Close the back of a small waterproof camera that swings under a fishing drone. It needs one cover each, 3,000 a year.

Seen from the front, with the pitch axis as datum, the case reaches from x −14.5 to 19.5 and y −16 to 16, with 3 mm corners. On top it has a rise of 1.6 mm, about 17 wide and centred at x 2.6. The cover should match that outline. M2 threads wait at x −11.2 and 16.2, y ±12.5, in bosses that hold the cover 9 mm behind the axis and squeeze a 1 mm sponge gasket to 0.7. The opening behind the gasket is 20.4 × 28.4.

The camera turns close to its fork, so stay within 21 mm of the axis. Fishing line must find nothing to catch on. It will be a metre under water now and then, and a dealer opens it for repairs.

A flat plate is enough, since the case's bosses already set the gasket's squeeze. A metre of water presses with 0.01 N/mm² on 20.4 × 28.4 mm, only about 6 N, so strength doesn't decide the thickness.

The screws do. Line mustn't catch, so their heads are countersunk flush. An M2 head is 1.24 mm tall, and 2 mm of plate leaves 0.76 mm under it. The plate is also stiff enough to press the sponge evenly between screws 27 mm apart. Its outer face lies 11 mm behind the axis, so its farthest edge, on the rise at the top, swings at a radius of 20.8 mm, just inside the 21 allowed.

It is cut by laser from 5052 aluminium sheet, with the case's outline followed exactly so that the gasket is covered to its edge. The four 2.2 mm holes are then countersunk in a jig, and the plate is anodised against salt.

The part in build123d (millimetres):

```python
"""Camera back. Origin on its outer face, 11 mm straight behind the pitch axis; y points up and z forward, into the case."""

import math
from build123d import *

CAMERA_X = (-14.5, 19.5)
CAMERA_H = 32
CAMERA_BACK_T = 2
LENS_AT = (2.6, 1.5)
BACK_SCREWS = [(x, z) for x in (-11.2, 16.2) for z in (-12.5, 12.5)]


def tan(angle):
    return math.tan(math.radians(angle))


def peg(at, way, d, length, draft=0.0):
    """A round boss or core pin, d across at its start; it widens by draft along the way."""
    plane = Plane(at, z_dir=way)
    if not draft:
        return Solid.make_cylinder(d / 2, length, plane)
    return Solid.make_cone(d / 2, d / 2 + length * tan(draft), length, plane)


def countersink(at, way, d):
    """The seat of an ISO 10642 head, entering along the way."""
    return Solid.make_cone(1.12 * d + 0.55, d / 2, 0.62 * d + 0.55, Plane(Vector(at) - Vector(way).normalized() * 0.5, z_dir=way))


UP = (0, 0, 1)


def camera_plan():
    """The case's outline, seen from the front, about the pitch axis."""
    with BuildSketch() as plan:
        with Locations((sum(CAMERA_X) / 2, 0)):
            RectangleRounded(CAMERA_X[1] - CAMERA_X[0], CAMERA_H, 3)
        with Locations((LENS_AT[0], CAMERA_H / 2)):
            Trapezoid(22, 3.2, 50)
        fillet(plan.vertices().filter_by(lambda v: abs(v.Y - CAMERA_H / 2) < 0.01 and abs(v.X - LENS_AT[0]) < 11), 3.2)
    return plan.sketch


with BuildPart() as back:
    extrude(camera_plan(), amount=CAMERA_BACK_T)
    for x, y in BACK_SCREWS:
        add([peg((x, y, 0), UP, 2.2, CAMERA_BACK_T), countersink((x, y, 0), UP, 2)], mode=Mode.SUBTRACT)

result = back.part
```
